The deck closes the top of a spraying drone's moulded tub. Datum: aircraft centre, x to its left in flight, y aft, z up, mm.
- Tub rim, half outline: (52,−364) (97,−266) (120,−202) (120,200) (137,206) (114,272) (48,406). Cover it from the cross wall at y −283 back. The rear arms' roots stand against the tub's outside between (±137,206) and (±114,272), and rise past the deck.
- M5 inserts: (±103,−196) (±82,−256) (±104,88) (±104,112) (±101,195) (±99,262) (±31.5,389), each up to 0.7 off.
- Tank well: x ±82, y −137 to 37, rear corners cut 29. Battery well, at its mouth: x ±80.8, y 63.2 to 172.8, front corners cut 20.
- Covers, M4: (±106,−216) (±78,228) (±48,344).
- Electronics, M3: (29.5,−236) (−29.5,−268) (−44.5,−229) (−69.5,−269) (68.5,−231) (46.5,−269) (23,344) (−23,320).
- A hand must reach plugs below, within x ±47, y 231 to 273. Nose leads drop near y −210.
- An arm's moment loads it with 1,040 N in its plane.
- Spray mist; 2,000 a year.

The deck is a flat plate with many openings, so I laser-cut it from 2 mm 5052 sheet and anodise it against the spray. It needs no tool, and a hole can move without cost.

For a load fore and aft, the narrowest section lies beside the battery well, where a screw hole leaves about 31 mm. At 1,040 N it carries 1,040/(31 × 2) = 17 MPa, so 2 mm is ample in its plane.

The fourteen frame holes are 6.5 mm for M5, which takes up the 0.7 mm scatter of the inserts. The holes for covers and electronics are 5.4 and 4.2 mm, for M4 and M3 clinch nuts, because 2 mm of aluminium is too thin for a lasting thread.

The nuts hang under the sheet. Those for the nose cover are 7.9 mm across. At (±106, −216) they would clear the inside of the tub's 4 mm wall by only 0.03 mm, and the scatter of the moulding could keep the deck from seating. So I set these two holes 1 mm inboard, at x ±105, which leaves 0.97 mm, and ask the nose cover's designer to move its two screw posts 1 mm inboard to match.

The edge is drawn 1.1 mm inside the tub's outline at the top of its prow. The walls lean in by 0.3 mm from there down to the deck, so 0.8 mm is left to the rim, and to the rear arms' roots that stand against it. The roots' seats can be as far off as the inserts, 0.7 mm; an edge only 0.6 mm in would leave 0.3 mm, and the deck could jam between the roots. The openings are 0.5 mm larger than the tank well and 0.2 mm larger than the battery well all round. The deck can shift 0.75 mm on its screws, so it must be centred on the wells before they are tightened; then neither load rubs on a sheet edge. A 117 × 91 mm hatch gives room for a hand at the plugs, and a 69 × 23 mm one passes the nose leads.

The model, in FreeCAD:

```python
"""Deck plate. Its underside lies at z = 0; x runs to the drone's left and y aft."""

import math
import FreeCAD as App
import Part
from FreeCAD import Vector

SIDES = (1, -1)
FRAME_TOP = 556
FRAME_HALF = 120
FRAME_WALL = 4
PROW_Y, TAIL_Y = -364, 406
FRONT_SEAT, REAR_SEAT, SWEEP = (109, -232), (126, 238), 20
TANK_PLAY = 2
BATTERY_PLAY = 2
FIN_AT = 31.5
PILLAR_IN = 17
PILLAR_IN_CORNER = {(1, 1): 18, (5, -1): 18, (2, -1): 38, (4, 1): 38}  # by arm and side: these keep clear of the side walls
DECK, DECK_FRONT, DECK_SHY = 2, -285, 1.1  # its edge keeps inside the frame's rim, clear of the rear roots, whose seats can be 0.7 off
DECK_HOLE = 6.5  # for M5, wide enough for the scatter of the moulded frame over 600 mm
DECK_TOP = FRAME_TOP + DECK
HATCHES = ((-34, -222, 34, -200), (-58, 217, 58, 307))  # the second gives a hand room at the arms' plugs
ARMS = [((0, PROW_Y), -90, 556, 460, -90, 6),
        (FRONT_SEAT, -SWEEP, 501, 628, -4, 79),
        (REAR_SEAT, SWEEP, 525, 610, 176, -61),
        ((0, TAIL_Y), 90, 502, 410, -90, 0),
        ((-REAR_SEAT[0], REAR_SEAT[1]), 180 - SWEEP, 525, 610, 4, 38),
        ((-FRONT_SEAT[0], FRONT_SEAT[1]), 180 + SWEEP, 501, 628, 184, 111)]
NOSE_WELLS = [(s * 105, -216) for s in SIDES]  # far enough inboard for their nuts to clear the tub's wall
REAR_WELLS = [(s * x, y) for x, y in ((78, 228), (48, 344)) for s in SIDES]
SUMP = (80, -135, 35)
TANK_KEY = 28
BATTERY = (-78, 66, 78, 170, 690)
BATTERY_KEY = 18
LATCH_AT = (91, 100)
LATCH_HOUSING = (76, 9.5, 27, 12)
LATCH_SCREWS = [(x, -13) for x in (-26, -50)]
AVIONICS = {"Flight controller": (0, -252, 73, 46, 19), "Power module": (-57, -249, 39, 54, 13), "Radio receiver": (57.5, -250, 36, 52, 14), "CAN hub": (0, 332, 60, 38, 14)}


def tan(angle):
    return math.tan(math.radians(angle))


def around(r, angle, centre=(0, 0)):
    return centre[0] + r * math.cos(math.radians(angle)), centre[1] + r * math.sin(math.radians(angle))


def box(x0, y0, x1, y1, grow=0):
    return [(x0 - grow, y0 - grow), (x1 + grow, y0 - grow), (x1 + grow, y1 + grow), (x0 - grow, y1 + grow)]


def keyed(x0, y0, x1, y1, front=0, back=0):
    """A rectangle with its front or back corners cut."""
    return list(dict.fromkeys([(x0, y0 + front), (x0 + front, y0), (x1 - front, y0), (x1, y0 + front), (x1, y1 - back), (x1 - back, y1), (x0 + back, y1), (x0, y1 - back)]))


def mirrored(half):
    return [*half, *((-x, y) for x, y in reversed(half) if x)]


def inset(outline, by):
    """The outline with every side moved inward."""
    corners = [Vector(x, y, 0) for x, y in outline]
    sides = list(zip(corners, corners[1:] + corners[:1]))
    hand = math.copysign(1, sum(a.cross(b).z for a, b in sides))
    along = [(b - a).normalize() for a, b in sides]
    normals = [Vector(-d.y * hand, d.x * hand, 0) for d in along]
    moved = [p + (m + n) * (by / (1 + m.dot(n))) for p, m, n in zip(corners, normals[-1:] + normals, normals)]
    return [(p.x, p.y) for p in moved]


def polygon(outline, r):
    """A face with its corners rounded."""
    corners = [Vector(x, y, 0) for x, y in outline]
    arcs = []
    for a, p, b in zip(corners[-1:] + corners, corners, corners[1:] + corners[:1]):
        u, v = (a - p).normalize(), (b - p).normalize()
        half = u.getAngle(v) / 2
        reach = r / math.tan(half)
        middle = p + (u + v).normalize() * (r / math.sin(half) - r)
        arcs.append((p + u * reach, middle, p + v * reach))
    edges = []
    for arc, following in zip(arcs, arcs[1:] + arcs[:1]):
        edges.append(Part.Arc(*arc).toShape())
        edges.append(Part.LineSegment(arc[2], following[0]).toShape())
    return Part.Face(Part.Wire(edges))


def point(place, *p):
    return tuple(place.multVec(Vector(*p)))


LATCH = [App.Placement(Vector(s * LATCH_AT[0], LATCH_AT[1] + s * LATCH_HOUSING[0] / 2, DECK_TOP), App.Rotation(Vector(0, 0, 1), 90 * s)) for s in SIDES]
REAR_CORNER = around(-FIN_AT - FRAME_WALL / 2, 90 + SWEEP, REAR_SEAT)
FRAME_PLAN = mirrored([(52, PROW_Y), around(-36, 90 - SWEEP, FRONT_SEAT), (FRAME_HALF, FRONT_SEAT[1] + (FRAME_HALF - FRONT_SEAT[0]) / tan(SWEEP)),
                       (FRAME_HALF, REAR_CORNER[1] - (REAR_CORNER[0] - FRAME_HALF) * tan(SWEEP)), REAR_CORNER, around(36, 90 + SWEEP, REAR_SEAT), (48, TAIL_Y)])
BATTERY_PLAN = keyed(*BATTERY[:4], front=BATTERY_KEY)
TANK_WELL, BATTERY_WELL = inset(keyed(-SUMP[0], SUMP[1], SUMP[0], SUMP[2], back=TANK_KEY), -TANK_PLAY), inset(BATTERY_PLAN, -BATTERY_PLAY)


def behind_seat(k, side, depth):
    """A point in from the tub's wall, to one side of the k-th arm's seat; the deck's inserts stand at such points."""
    seat, turn, *_ = ARMS[k]
    return around(-depth, turn, around(side * FIN_AT, turn + 90, seat))


FINS = [(k, s) for k in range(1, 6) for s in SIDES]
SEAT_PILLARS = [behind_seat(k, s, PILLAR_IN_CORNER.get((k, s), PILLAR_IN)) for k, s in FINS]
LATCH_PILLARS = [point(latch, *p, 0)[:2] for latch in LATCH for p in LATCH_SCREWS]
PILLARS = SEAT_PILLARS + LATCH_PILLARS


def avionics_screws(name):
    x, y, long, wide, _ = AVIONICS[name]
    return [(x + s * (long / 2 - 7), y + s * (wide / 2 - 7)) for s in SIDES]


AVIONICS_SCREWS = [p for name in AVIONICS for p in avionics_screws(name)]
DECK_HOLES = [*((p, DECK_HOLE) for p in PILLARS), *((p, 5.4) for p in NOSE_WELLS + REAR_WELLS), *((p, 4.2) for p in AVIONICS_SCREWS)]


def make_deck_plate():
    up = Vector(0, 0, DECK)
    deck = polygon(inset(FRAME_PLAN, DECK_SHY), 5).extrude(up)
    deck = deck.common(Part.makeBox(400, TAIL_Y + 10 - DECK_FRONT, DECK, Vector(-200, DECK_FRONT, 0)))
    openings = ((inset(TANK_WELL, -0.5), 9), (inset(BATTERY_WELL, -1), 8), *((box(*hatch, 0.5), 6) for hatch in HATCHES))
    cuts = [polygon(opening, r).extrude(up) for opening, r in openings]
    cuts += [Part.makeCylinder(d / 2, DECK, Vector(x, y, 0)) for (x, y), d in DECK_HOLES]
    return deck.cut(cuts)


result = make_deck_plate()
Part.show(result)
```
